- Axle for the plastic grip of a hand crank. The grip must turn freely on it and must not come off.
- Datum: outer face of the crank arm. The arm is 4 mm thick there and has an M5 thread right through. Behind it the arm passes close to other controls, so nothing may stick out.
- The grip has a 7 mm bore. It begins 0.2 mm from the arm; at 40 mm a recess 9.6 mm wide starts, which is open to the grip's end at 44 mm.
- Load: up to 20 N from the hand, at worst at the grip's outer end.
- Used for a few turns at a time, with oily hands and lint about.
- 300 a year.

A shouldered screw, secured with threadlocker, does the whole job: it is axle, stop and fastening in one turned piece of free-cutting steel.

The plain shank is 6.85 mm thick, which leaves 0.15 mm in the grip's bore. It is 40.2 mm long, against 39.8 mm of grip under the head, so tightening the screw can't clamp the grip. The 9 mm head lies in the recess and ends 0.8 mm below the grip's end, where the palm doesn't feel it. A slot 1.5 mm wide takes a screwdriver. Nothing in the screw's shape keeps it from working loose as the grip rubs on it, and then both would come off together. So the threads of screw and arm are degreased, and medium threadlocker goes on before the screw is tightened; it must stay out of the grip's bore.

The threaded end is 4 mm long and flush with the back of the arm. Next to the shoulder it has a relief of 3.9 mm diameter, the weakest section. With 20 N at the far end, 44 mm away, the stress there is 880 / 5.8 = 150 MPa, well within this steel's strength.

CAD program (FreeCAD, mm):

```python
"""Grip pin."""

import FreeCAD as App
import Part
from FreeCAD import Vector

CRANK_ARM_T = 4
GRIP_L = 44
RELIEF = {3: (2.3, 1), 4: (3, 1.1), 5: (3.9, 1.2), 6: (4.6, 1.5), 12: (10.6, 2)}  # of a thread: diameter, width


def turned(start, *steps, lead=0.3):
    """Steps (diameter, z of its end) along z, with a lead-in at both ends."""
    corners, z = [], start
    for d, end in steps:
        corners += [(d / 2, z), (d / 2, end)]
        z = end
    (r0, z0), (r1, z1) = corners[0], corners[-1]
    corners = [(r0 - lead, z0), (r0, z0 + lead), *corners[1:-1], (r1, z1 - lead), (r1 - lead, z1)]
    corners = [(0, start), *corners, (0, z), (0, start)]
    profile = Part.Face(Part.makePolygon([Vector(r, 0, h) for r, h in corners]))
    return profile.revolve(Vector(0, 0, 0), Vector(0, 0, 1), 360)


def threaded(d, end):
    """The steps of a thread and its relief."""
    root, width = RELIEF[d]
    return (d, end - width), (root, end)


def driver_slot(top, width=1, depth=1):
    return Part.makeBox(30, width, depth, Vector(-15, -width / 2, top - depth))


def make_grip_pin():
    pin = turned(-CRANK_ARM_T, *threaded(5, 0), (6.85, GRIP_L - 3.8), (9, GRIP_L - 0.8), lead=0.5)
    return pin.cut(driver_slot(GRIP_L - 0.8, 1.5, 1.4))


result = make_grip_pin()
Part.show(result)
```
